- Holds a rubber buffer away from a camera slider's end block, so that fingers can still work a knob on the carriage at the end of travel.
- Datum: the end block's face, with an M6 thread 11.6 mm deep.
- The buffer is 16 mm in diameter and 25 mm long, and has an M5 × 8 stud.
- The carriage's flat end strikes the buffer. The released knob stands 14 mm out from that end and needs at least 20 mm in front of it. Every further millimetre costs travel.
- The knob is 20 mm across; its axis passes 22 mm beside the post's.
- Load: 420 N along the axis at each hard stop.
- Outdoor use, -10 to 45 °C. 600 a year.

With the buffer alone the knob would have 25 - 14 = 11 mm. A post 12 mm long makes that 23 mm, at the price of 12 mm of travel.

I turn it from 7075 bar at the buffer's own 16 mm, which supports the whole steel plate and stays 4 mm from the knob. The blow goes through the flat shoulder into the block, at only a few MPa, so the M6 stud merely holds the post in place. The stud is 10 mm long, with a 2 mm undercut that lets the shoulder seat.

The M5 thread in the other end is 9.2 mm deep, so the 8 mm stud can't bottom. The post is anodised against weather.

The part in build123d (millimetres):

```python
"""Buffer post."""

from math import radians, tan
from build123d import *

UNC38 = 9.525  # 3/8-16 UNC, the tripod and stand thread of ISO 1222
PITCH = {3: 0.5, 4: 0.7, 5: 0.8, 6: 1.0, 8: 1.25, UNC38: 25.4 / 16, 12: 1.0}
TAP_DRILL = {3: 2.5, 4: 3.3, 5: 4.2, 6: 5.0, 8: 6.8, UNC38: 8.0, 12: 11.0}
DRILL_POINT = 140
LEAD_IN = 0.3  # chamfer on both rims of the 16 mm body
BUFFER_D = 16
BUFFER_TAP = 9.2
STOP_L = 12
STOP_THREAD_L = 10
RELIEF_D, RELIEF_W = 4.6, 2


def point_length(d):
    return d / 2 / tan(radians(DRILL_POINT / 2))


def drill_depth(d, thread):
    """Depth at full diameter of the tap drill under a blind thread."""
    return round(thread + 1.6 * PITCH[d], 1)


class Turned(BasePartObject):
    """A body of revolution about Z through points (radius, z)."""

    def __init__(self, points, mode=Mode.ADD):
        outline = Wire.make_polygon([(r, 0, z) for r, z in points])
        super().__init__(Solid.revolve(Face(outline), 360, Axis.Z), mode=mode)


class TappedHole(Turned):
    """A blind thread at its major diameter, and the tap drill's hole under it."""

    def __init__(self, d, thread, drilled=None):
        core, deep = TAP_DRILL[d], drilled or drill_depth(d, thread)
        super().__init__([(0, 1), (d / 2, 1), (d / 2, -thread), (core / 2, -thread), (core / 2, -deep), (0, -deep - point_length(core))], Mode.SUBTRACT)


def knob_head(d, h, c=0.5):
    return [(0, h), (d / 2 - c, h), (d / 2, h - c), (d / 2, c), (d / 2 - c, 0)]


def thread_end(d, z):
    lead = 0.7 * PITCH[d]
    return [(d / 2, z + lead), (d / 2 - lead, z), (0, z)]


with BuildPart() as post:
    Turned([*knob_head(BUFFER_D, STOP_L, LEAD_IN), (RELIEF_D / 2, 0), (RELIEF_D / 2, -RELIEF_W), (3, -RELIEF_W), *thread_end(6, -STOP_THREAD_L)])
    with Locations((0, 0, STOP_L)):
        TappedHole(5, BUFFER_TAP)

result = post.part
```
